- We need 600 a year of the rail that joins a cabinet's two front posts and carries the front of a fume hood's worktop.
- Datum: centre plane (x), the posts' front faces (y, rearward), the worktop's underside (z, up).
- Posts: channels whose open sides face each other at x ±580, from y 0 to 59.
- Worktop: rests at z 0 over x ±499.5.
- Hood: stands at z 0 outside the worktop, held by an M10 bolt from below at x ±545, y 55, with a 20 mm washer.
- Fascia: its rear edges meet the rail's front at y 0, from z -1 to -117.
- Door pads: 10 mm across, on the front at x ±45, z -124.
- Load: 1,000 N of apparatus, at worst all at mid-span.
- Wiped with detergent, bleach or ethanol. No press dies.

A 1,000 N load at the middle of a 1160 mm span calls for depth, and the worktop and hood need a ledge. Both come from one 1.2 mm DC01 sheet, laser cut and folded.

- **Web, 140 mm high:** taken alone, it sees 1000 x 1160/4 / (1.2 x 140²/6) = 74 MPa. It also reaches 16 mm below the door pads' centres, so they land on flat steel.
- **Ledge, 76 mm deep:** it supports the worktop and takes the hood bolts through 11 mm holes. The 20 mm washers lie flat, clear of the rear bend.
- **Lip, 15 mm:** turned down along the ledge's free edge, which would otherwise be a bare 1.2 mm sheet. The ledge's sag is still to be tested.
- **Ends:** 59 mm flanges match the posts' depth and close their open sides, so each can be welded along both post edges.
- **Lower edge:** a 15 mm flange stiffens it.

The rail is powder coated with the welded cabinet.

The part in OpenSCAD (millimetres):

```openscad
// Front rail. Its front face lies on z = 0, with z rearward and y up; the worktop's underside is at y = 70.
// CAB_Y, SEAM_F and BOLT_Y count rearward from the hood's front, 63 mm ahead of the posts' front faces.

$fn = 96;

W = 1200;
T = 1.2;  // all steel panels; every bend has an inside radius of one thickness
SIDES = [-1, 1];
CAB_Y = 63;
SEAM_F = 122;
STILE = 20;
CAB_X = W / 2 - STILE;
RAIL_H = 140;
RAIL_D = 76;
BOLT_X = 545;
BOLT_Y = 118;
BOLT_D = 11;

function arc(c, r, from, to) =
    let (n = $fn / 4)
    [for (i = [0 : n]) let (a = from + (to - from) * i / n) c + r * [cos(a), sin(a)]];

// Section of an edge folded up at x = flat, with an optional lip turned in.
module fold(flat, height, lip, t) {
    x = flat + 2 * t;
    low = [flat, 2 * t];
    high = [flat, height - 2 * t];
    tip = lip > 0
        ? concat(
            arc(high, 2 * t, 0, 90),
            [[x - lip, height], [x - lip, height - t]],
            arc(high, t, 90, 0))
        : [[x, height], [x - t, height]];
    polygon(concat(
        [[flat - 1.5 * t, 0]],
        arc(low, 2 * t, -90, 0),
        tip,
        arc(low, t, 0, -90),
        [[flat - 1.5 * t, t]]));
}

// A sheet on z = 0, to outside sizes, whose edges are folded up.
// Each edge is [height, lip turned in].
module pan(length, width, north, south, east, west, t = T) {
    flat_x = length / 2 - 2 * t;
    flat_y = width / 2 - 2 * t;
    translate([-flat_x, -flat_y, 0])
        cube([2 * flat_x, 2 * flat_y, t]);
    for (edge = [[0, east], [90, north], [180, west], [270, south]]) {
        a = edge[0];
        sizes = edge[1];
        along_x = a % 180 != 0;
        rotate([0, 0, a])
            rotate([90, 0, 0])
                linear_extrude(height = 2 * (along_x ? flat_x : flat_y), center = true)
                    fold(along_x ? flat_y : flat_x, sizes[0], sizes[1], t);
    }
}

// Holes in the north edge, where the bolts pass.
module drill(d, depth = 10) {
    for (s = SIDES)
        translate([s * BOLT_X, RAIL_H / 2 - T, BOLT_Y - CAB_Y])
            rotate([90, 0, 0])
                cylinder(d = d, h = 2 * depth, center = true);
}

difference() {
    pan(2 * CAB_X, RAIL_H,
        north = [RAIL_D, 15],
        south = [15, 0],
        east = [SEAM_F - CAB_Y, 0],
        west = [SEAM_F - CAB_Y, 0]);  // its ends close the posts
    drill(BOLT_D);
}
```
